- Carries five pairs of small free-running tyres under the middle of a pipe crawler.
- Datum: floor line under the front face of the unit above; x aft, z up, mm.
- Axle centres (x, z): 12, 15; 38, 13.6; 64, 12.6; 90, 12; 116, 14. The heights form an arch that takes ledges in stages.
- Tyres: 24 across, on M5 axle screws. Their spacers bear on faces at y ±16, and each load acts 10.5 outside the face.
- Above: an aluminium floor at z 25, 9 thick, which can take threads. It is flat over the block, but starts only at x 22 there. The tyres rise as high as z 27: the first pair stands in the opening ahead of the floor, and the second, third and fifth under wells 4.5 deep beside the block, at x 29 to 73 and 107 to 125, y ±16 to ±31.
- Ledges up to 5 high pass beneath.
- Worst load: the whole 200 N on one pair, 100 N a tyre.
- Weight here tips the machine forward, so keep it low.
- Wet and washed down. Yearly need: three.

The axle heights are set to tenths of a millimetre, so all ten threads belong in one piece, drilled in one jig. Milled aluminium 6061 weighs 124 × 32 × 18.5 mm × 2.7 g/cm³ = 0.20 kg; stainless would weigh 0.59 kg in a place where weight does harm. It is anodised against the washing.

The block is 32 mm wide, to give the tyres' faces, and 18.5 mm high. Its underside at z 6.5 passes a 5 mm ledge.

Each M5 thread is 9 mm deep, and the axle screw fills 7 mm of it, 1.4 times its diameter, against a moment of 100 N × 10.5 mm = 1.05 N m.

Two M5 screws hold the block to the floor. They stand between axles, at x 46 and 103, with heads sunk 11 mm. The upright edges have 4 mm chamfers.

The part in FreeCAD (millimetres):

```python
"""Tyre block."""

import FreeCAD as App
import Part
from FreeCAD import Vector

UP = Vector(0, 0, 1)
SIDES = (-1, 1)  # near, far
PITCH = {1.4: 0.3, 2: 0.4, 3: 0.5, 4: 0.7, 5: 0.8, 6: 1.0}
CLEARANCE = {1.4: 1.6, 2: 2.4, 3: 3.4, 4: 4.5, 5: 5.5, 6: 6.6}
COUNTERBORE = {3: 6.5, 4: 8, 5: 10, 6: 11}
FLOOR_Z = (25, 34)
MID_X, MID_PITCH, MID_Z = 64, 26, 12  # the lowest pair runs with the tracks, on a floor and in the pipe
MID_RISES = (3, 1.6, 0.6, 0, 2)  # an arch that takes a step in stages, each the smaller the more weight its pair lifts
MID_AXLES = [(MID_X + MID_PITCH * k, MID_Z + rise) for k, rise in enumerate(MID_RISES, -2)]  # x, z
BLOCK_X, BLOCK_HALF, BLOCK_UNDER, BLOCK_SINK = (MID_X - 62, MID_X + 62), 16, 6.5, 11
BLOCK_SCREWS = [(46, 0), (103, 0)]  # between the axles


def on_z(z, points):
    return [Vector(x, y, z) for x, y in points]


def on_y(y, points):
    return [Vector(x, y, z) for x, z in points]


def drill(points, way, d, depth, blind=False):
    tools = [Part.makeCylinder(d / 2, depth, p, way) for p in points]
    if blind:
        tools += [Part.makeCone(d / 2, 0, 0.3 * d, p + way * depth, way) for p in points]
    return tools


def clear(points, way, size, depth):
    return drill(points, way, CLEARANCE[size], depth)


def tap(points, way, size, depth):
    return drill(points, way, size, depth) + drill(
        points, way, size - PITCH[size], depth + 2 * PITCH[size], blind=True
    )


def counterbore(points, way, size, depth, sink):
    return clear(points, way, size, depth) + drill(points, way, COUNTERBORE[size], sink)


holder = Part.makeBox(
    BLOCK_X[1] - BLOCK_X[0],
    2 * BLOCK_HALF,
    FLOOR_Z[0] - BLOCK_UNDER,
    Vector(BLOCK_X[0], -BLOCK_HALF, BLOCK_UNDER),
)
holder = holder.makeChamfer(4, [e for e in holder.Edges if e.BoundBox.ZLength > 1])
holes = counterbore(on_z(BLOCK_UNDER, BLOCK_SCREWS), UP, 5, FLOOR_Z[0] - BLOCK_UNDER, BLOCK_SINK)
for s in SIDES:
    holes += tap(on_y(s * BLOCK_HALF, MID_AXLES), Vector(0, -s, 0), 5, 9)
for hole in holes:
    holder = holder.cut(hole)

result = holder.removeSplitter()
Part.show(result)
```
